Olympic weight plates slide onto a bright tube, the horn, on a swinging lever. This part joins the horn's inner end to the lever's core tube and sets how far in the plates can go. Distances run outward from the lever's outer face.

- Core: fixed steel tube, 41.275 mm across, unpainted here. The horn must slide onto it by hand and sit without rattling. An M10 screw through the horn's end cap, into the core's outer end, holds it on.
- Horn tube: 48.3 mm outside, 43.7 mm bore, starting at 174 mm. It is permanently joined to this part.
- The frame's beam reaches out to 160 mm. Plates, to 450 mm across with bores of 50.4 to 51 mm, must stop at least 25 mm beyond it.
- Keep 25 mm clear of the lever's face.
- Load: 440 N of plates, centred near 325 mm.
- Plates knock against it daily; sweat and chalk.
- 600 a year.

Plates must stop 185 mm out, beyond the beam, so this collar becomes a long sleeve with a stop at its end. It is S235 turned from hollow bar, which saves drilling out the middle, and it is chromed together with the horn.

The neck is 56 mm across and 130 mm long. A 51 mm plate bore can't pass over it, so its end face is the stop. At the lever end the body widens to 62.5 mm over 28 mm, with a 69 mm flange.

The bore is 41.6 mm, about 0.3 mm over the core: free enough to slide on, close enough to locate the horn. It guides over 146 mm, so the horn can't rock much. A 1.5 mm chamfer leads it on.

The horn tube sits in a socket 12 mm deep in the neck's outer end. Its weld runs round the socket's mouth, away from the bore, so heat doesn't spoil the fit. Round a square mouth, a bead of about 2 mm would stand proud on the stop face and the plates would land on it. So the mouth has a 1.5 mm bevel to sink the weld, which is then ground flush before chroming. Filled flush, the bevel gives a throat of 1.5 mm, no less than the 1.4 mm of a 2 mm fillet.

The model, in FreeCAD:

```python
"""Horn collar. z = 0 is its lever end, 27.65 mm out from the lever's outer face; z runs outward."""

import FreeCAD as App
import Part
from FreeCAD import Vector

BREAK = 0.6
CHAMFER = 1
LEAD = 1.5
WELD_BEVEL = 1.5  # sinks the horn tube's weld, which is ground flush with the stop face
HORN_D = 48.3
NECK_D, NECK_L, SOCKET, COLLAR_BORE = 56, 130, 12, 41.6  # the collar's neck stops the plates 25 outside the beam
COLLAR_D = 62.5
COLLAR_L = 28
FLANGE_D = 69
FLANGE_T = 6


def hole_for(d):
    """The hole that a bar or tube slips through: a 64th of an inch over its size."""
    return round(d + 25.4 / 64, 3)


bore_r = COLLAR_BORE / 2
socket_r = hole_for(HORN_D) / 2
neck_r = NECK_D / 2
collar_r = COLLAR_D / 2
flange_r = FLANGE_D / 2
top = COLLAR_L + NECK_L

# half section as (radius, z), up the bore and down the outside
profile = [
    (bore_r + LEAD, 0),
    (bore_r, LEAD),
    (bore_r, top - SOCKET),
    (socket_r, top - SOCKET),  # the horn tube is welded at the socket's mouth, away from the bore
    (socket_r, top - WELD_BEVEL),
    (socket_r + WELD_BEVEL, top),  # the socket's mouth
    (neck_r - BREAK, top),
    (neck_r, top - BREAK),
    (neck_r, COLLAR_L),
    (flange_r - CHAMFER, COLLAR_L),
    (flange_r, COLLAR_L - CHAMFER),
    (flange_r, COLLAR_L - FLANGE_T),
    (collar_r, COLLAR_L - FLANGE_T),
    (collar_r, CHAMFER),
    (collar_r - CHAMFER, 0),
]
points = [Vector(r, 0, z) for r, z in profile]
section = Part.Face(Part.makePolygon(points + points[:1]))
collar = section.revolve(Vector(0, 0, 0), Vector(0, 0, 1), 360)

result = collar
Part.show(result)
```
